Design the support for an emergency stop button at the end of a mobile robot. 240 are needed a year.

Take the end edge of the aluminium base plate as datum, at its top face on the centre line. The button's mounting face must be flush with that edge and look outward, its axis 48.5 mm above the plate. The button has a 22 mm barrel for a standard 22.3 mm hole and is held by a nut 27 mm across flats from behind. The plate offers two M5 threads, 18 mm in from the edge and 18 mm either side of centre. Cover fixings leave 80 mm of width.

People hit the button hard: allow 300 N straight inward. It must not give way noticeably, because the cover in front has only a small gap round the collar.

A blow on the button tries to fold its support backward, so stiffness at the foot decides this part. I use one strip of 3.42 mm S355, laser-cut and bent once to an angle, then zinc-plated. A machined block would do no more and cost more.

It is 60 mm wide, inside the 80 mm available. The upright leg is 70.5 mm high, which leaves about 11 mm of metal above the button's hole. The foot runs 28 mm inward and has two 5.5 mm holes.

The weakest section is the foot through those holes, 49 mm wide. There 300 N x 47 mm = 14 N m gives about 150 MPa, well under the 355 MPa yield. The bend has a 4.5 mm inside radius, and the nut sits far above it on flat metal. The clearance holes let the bracket shift 0.25 mm each way, enough to line its face up with the plate's edge before the screws are tightened. The cover goes on later, and is centred sideways on the button by the play in its own screw holes.

CAD program (OpenSCAD, mm):

```openscad
// Stop bracket. Its outer face lies on x = 0.

$fn = 96;

SHEET = 3.42;
THICK = 9.53;
SHEET_R = 4.5;
CLEAR_5 = 5.5;
SIDES = [-1, 1];
STOP_Z = 84;
STOP_X = 294;
BUTTON_HOLE = 22.3;  // IEC 60947-5-1 mounting hole
FLOOR_Z = 26;
FLOOR_TOP = FLOOR_Z + THICK;
STOP_SCREW = [STOP_X - 18, 18];
FOOT = 28;
eps = 0.01;

function arc(centre, r, from, to, steps = $fn / 4) =
    [for (i = [0 : steps])
        let (a = from + (to - from) * i / steps)
        centre + r * [cos(a), sin(a)]];

// The section of a folded strip: a foot along x and a wall up y, with the outer corner at the origin.
module folded(foot, wall, t, r) {
    centre = [-r - t, r + t];
    polygon(concat(
        [[-foot, 0]],
        arc(centre, r + t, -90, 0),
        [[0, wall], [-t, wall]],
        arc(centre, r, 0, -90),
        [[-foot, t]]
    ));
}

difference() {
    rotate([90, 0, 0])
        linear_extrude(2 * (STOP_SCREW[1] + 12), center = true)
            folded(FOOT, STOP_Z - FLOOR_TOP + 22, SHEET, SHEET_R);

    translate([-2 * SHEET, 0, STOP_Z - FLOOR_TOP])
        rotate([0, 90, 0])
            cylinder(d = BUTTON_HOLE, h = 2 * SHEET + eps);

    for (side = SIDES)
        translate([STOP_SCREW[0] - STOP_X, side * STOP_SCREW[1], -eps])
            cylinder(d = CLEAR_5, h = SHEET + 2 * eps);
}
```
